This wall closes the right side of a small robot's hull and carries two wheel motors. Datum: the floor, midway between the axles; x forward, z up.

- Motors: axes at x ±110, z 62. Boss 16 mm across, 3 high; four M3 on a 26 circle, at 45°.
- Hull pan, butting against the inside face: underside z 32 out to x ±122, then 45° up to x ±143.75; outer bend radius 7. Two locating tabs, 20 wide and 3 thick, at x ±100.
- Deck: underside z 127, sloping down at 45° near the ends, on foam squeezed to 2 mm.
- Transmitter plugs pass through at z 80, within 16 mm either side of x 0 and 5 mm above and below.
- Transmitter guard: four M3 at x ±20, z 46 and 104. Inner tray: two M3 at x ±33, z 54.

Each wheel may load its motor with 75 N, 39 mm outboard of the motor's face. Splashes and dust. 60 a year.

The wall has to be flat for the motors and weldable to the pan, so it is one laser-cut blank of 3 mm 5052, welded on and then powder coated. No bends are needed.

A wheel's 75 N at 39 mm is 2.9 N m. The screws lie at 45°, so their rows are 18.4 mm apart and each pair sees 2.9/0.0184 = 160 N, or 80 N a screw. M3 screws carry that easily; how far the 3 mm sheet gives is to be tested.

The outline follows the pan's outside, so the seam runs along an outer corner that a torch and a grinder can reach. Notches 20.4 wide drop over the pan's tabs and locate the wall for welding. The top edge stops 2 mm below the deck, for the foam.

The motor bosses get 16.4 mm holes, and their screws 3.4 mm. The guard's holes are 4.2 mm for press nuts, since nobody can hold a loose nut behind them once the hull is full. A 34 × 14 window with 2 mm corners passes the plugs.

CAD program (FreeCAD, mm):

```python
"""Right wall."""

import FreeCAD as App
import Part
from FreeCAD import Vector
from math import cos, radians, sin

HULL_T, HULL_R = 3, 4  # hull sheet and its inside bend radius
M3_CLEAR = 3.4
CLINCH_HOLE = 4.2  # self-clinching M3 nuts and standoffs
CORNER_R = 2
HULL_L = 294
CLEARANCE, DECK_Z, SLOPE = 32, 130, 25
NOSE_X = HULL_L / 2
DECK_X = NOSE_X - SLOPE
DECK_PLAY = 0.25  # at each skirt of the deck, for the coat; a skirt that is bent tight springs over the pan
END_X = NOSE_X - HULL_T - DECK_PLAY
END_TOP = 100
TAB_X, TAB_W, TAB_PLAY = 100, 20, 0.4  # tabs that locate the side walls for welding
SEAL_GAP = 2
GUARD_Z = 75
GUARD_SCREW_PITCH = (40, 58)
TRANSMITTER_RISE = 5  # of its screws and sockets, above the guard's middle
WALL_WINDOW = (34, 14)
WHEELBASE, TYRE_D = 220, 124
AXLE_Z = TYRE_D / 2
MOTOR_PCD = 26
BOSS_HOLE = 16.4
LEG_X, LEG_SCREW_Z = 33, 54


def hull_side(x, z):
    """A point on the wall's -y face: heights from the floor, origin under the hull."""
    return Vector(x, -HULL_T / 2, z - CLEARANCE)


def polar(radius, angle):
    return radius * cos(radians(angle)), radius * sin(radians(angle))


def ring_of(pcd, count, start):
    return [polar(pcd / 2, start + 360 * k / count) for k in range(count)]


def grid(pitch_x, pitch_y, centre=(0, 0)):
    return [(centre[0] + a * pitch_x / 2, centre[1] + b * pitch_y / 2) for a in (-1, 1) for b in (-1, 1)]


def mirrored(half):
    """A path that is symmetric about the upright axis, from its first half."""
    return [*half, *[(-u, v) for u, v in reversed(half)]]


def parallel(corners, distance):
    """The corners of a path that runs this far to the left of the given one."""
    ways = [(Vector(*b) - Vector(*a)).normalize() for a, b in zip(corners, corners[1:])]
    lefts = [Vector(-way.y, way.x, 0) for way in ways]
    mitres = [(a + b) * (1 / (1 + a.dot(b))) for a, b in zip([lefts[0], *lefts], [*lefts, lefts[-1]])]
    return [(u + distance * m.x, v + distance * m.y) for (u, v), m in zip(corners, mitres)]


def cross_edges(shape):
    """The edges that run through the sheet, from the lowest to the highest."""
    edges = [e for e in shape.Edges if e.BoundBox.YLength > HULL_T / 2]
    return sorted(edges, key=lambda e: e.CenterOfMass.z)


def drill(x, z, diameter):
    return Part.makeCylinder(diameter / 2, HULL_T, hull_side(x, z), Vector(0, 1, 0))


MOTOR_HOLES = ring_of(MOTOR_PCD, 4, 45)
GUARD_SCREWS = grid(*GUARD_SCREW_PITCH)
DECK_PATH = mirrored([(NOSE_X, CLEARANCE + SLOPE), (NOSE_X, DECK_Z - SLOPE), (DECK_X, DECK_Z)])
PAN_PATH = mirrored([(-END_X, END_TOP), (-END_X, CLEARANCE + END_X - DECK_X), (-DECK_X, CLEARANCE)])
holes = [*[(end * LEG_X, LEG_SCREW_Z, M3_CLEAR) for end in (-1, 1)],
         *[(x, GUARD_Z + z, CLINCH_HOLE) for x, z in GUARD_SCREWS]]
window_z = GUARD_Z + TRANSMITTER_RISE

_, shoulder, crown, *_ = parallel(DECK_PATH, HULL_T + SEAL_GAP)
half = [(DECK_X, CLEARANCE), (END_X, PAN_PATH[1][1]), (END_X, shoulder[1] + shoulder[0] - END_X), crown]
corners = [hull_side(x, z) for x, z in mirrored(half)]
outline = Part.makePolygon([*corners, corners[0]])
wall = Part.Face(outline).extrude(Vector(0, HULL_T, 0))
wall = wall.makeFillet(HULL_R + HULL_T, cross_edges(wall)[:4])
wall = wall.makeFillet(HULL_R - SEAL_GAP, cross_edges(wall)[-4:])

cutouts = []
for x in (-TAB_X, TAB_X):
    width = TAB_W + TAB_PLAY
    cutouts.append(Part.makeBox(width, HULL_T, 2 * HULL_T, hull_side(x - width / 2, CLEARANCE - HULL_T)))
for x in (-WHEELBASE / 2, WHEELBASE / 2):
    cutouts.append(drill(x, AXLE_Z, BOSS_HOLE))
    for u, v in MOTOR_HOLES:
        cutouts.append(drill(x + u, AXLE_Z + v, M3_CLEAR))
window_w, window_h = WALL_WINDOW
window = Part.makeBox(window_w, HULL_T, window_h, hull_side(-window_w / 2, window_z - window_h / 2))
cutouts.append(window.makeFillet(CORNER_R, cross_edges(window)))
for x, z, diameter in holes:
    cutouts.append(drill(x, z, diameter))

result = wall.cut(cutouts)
Part.show(result)
```
